- Small shelf at the tail of a quadcopter, for the owner's video transmitter: 30 x 20 x 8 mm, a few grams, held by 2.5 mm cable ties. Some owners have the antenna socket on a separate lead, and that needs holding at the rear too.
- Yearly need: 3,000.
- Datum: shelf centre at its underside, x aft, z up.
- Side plates 1.5 mm thick stand left and right, inner faces 28 mm apart. Each has a slot 7.1 mm long and 2.1 mm high, centred at x = 0, z = 1. They close on the shelf from both sides.
- A wire loop rises 11.9 mm ahead of the datum.
- A 5 mm cross bar passes above, at x = 10.4, z = 20. Another bar, 6 mm wide, lies 6 mm below, at x = 1.5.
- Loads: the transmitter at 8 g, under 2 N.

The load is tiny, so the slots set the thickness: 2 mm carbon-epoxy, routed, and listed as phenolic laminate, the shop's nearest grade. It conducts, so the transmitter's underside must be insulated.

A 7 mm tab on each side passes through its slot and ends flush with the outer face, 31 mm over both. Beside the tabs, shoulders that span 14 mm in all stand 28.08 mm apart, a little over the bay, so the side plates pinch the shelf and it cannot rattle. The rest is only 25.4 mm wide and stays clear of the walls. At 21.5 mm long it stops 1.1 mm short of the wire loop; a 30 mm transmitter overhangs the open rear.

Four slots of 4 x 2 mm, 19 mm apart across, take two ties. A 20 mm body covers most of their width, so it sits on a soft pad that lets the ties out. A closer pair at the rear holds a separate antenna socket. The transmitter covers that pair, so the socket hangs under the shelf, behind the lower bar, and its tie is threaded first. The tabs have 0.5 mm lead-ins, and reliefs at their roots let the shoulders seat.

The model, in CadQuery:

```python
"""Tail plate."""

import cadquery as cq

PLATE_T = 2
THIN_T = 1.5
RELIEF_R = 0.8  # in a corner that takes a square edge
LEAD_IN = 0.5
PINCH = 0.04  # the shoulders stand that much wider than the bay on each side, so that the side plates pinch them
BAY = 28  # standard 28 mm camera bay
TAIL_L = 21.5
TAIL_W = 25.4
TAIL_TAB, TAIL_SHOULDER = 7, 14
TIE_X, TIE_Y, TIE_L, TIE_W = 5, 9.5, 4, 2  # two 2.5 mm cable ties hold the owner's video transmitter
SMA_TIE_Y = 4  # a third lashes an SMA socket on a lead to the shelf's underside; either way the antenna points aft, below the upper cross bar
QUADRANTS = [(1, 1), (-1, 1), (-1, -1), (1, -1)]


def four(x, y):
    return [(sx * x, sy * y) for sx, sy in QUADRANTS]


NECK = BAY / 2 + PINCH

tab, shoulder, tip = TAIL_TAB / 2, TAIL_SHOULDER / 2, BAY / 2 + THIN_T

shoulders = cq.Workplane("XY").rect(TAIL_SHOULDER, 2 * NECK).extrude(PLATE_T)
tabs = cq.Workplane("XY").rect(TAIL_TAB, 2 * tip).extrude(PLATE_T).edges("|Z").chamfer(LEAD_IN)
inner_corners = cq.selectors.BoxSelector(
    (-shoulder - 0.1, -TAIL_W / 2 - 0.1, 0), (shoulder + 0.1, TAIL_W / 2 + 0.1, PLATE_T)
)
plate = (
    cq.Workplane("XY")
    .rect(TAIL_L, TAIL_W)
    .extrude(PLATE_T)
    .edges("|Z")
    .fillet(0.5)
    .union(shoulders)
    .edges("|Z")
    .edges(inner_corners)
    .fillet(1)
    .union(tabs)
)

# lead-in on top of each tab
lead_ins = (
    cq.Workplane("YZ")
    .pushPoints([(-tip, PLATE_T), (tip, PLATE_T)])
    .polygon(4, 2 * LEAD_IN)
    .extrude(tab, both=True)
)
reliefs = cq.Workplane("XY").pushPoints(four(tab + RELIEF_R, NECK)).circle(RELIEF_R).extrude(PLATE_T)
tie_slots = (
    cq.Workplane("XY")
    .pushPoints([*four(TIE_X, TIE_Y), (TIE_X, -SMA_TIE_Y), (TIE_X, SMA_TIE_Y)])
    .slot2D(TIE_L, TIE_W)
    .extrude(PLATE_T)
)

result = plate.cut(lead_ins).cut(reliefs).cut(tie_slots)
```
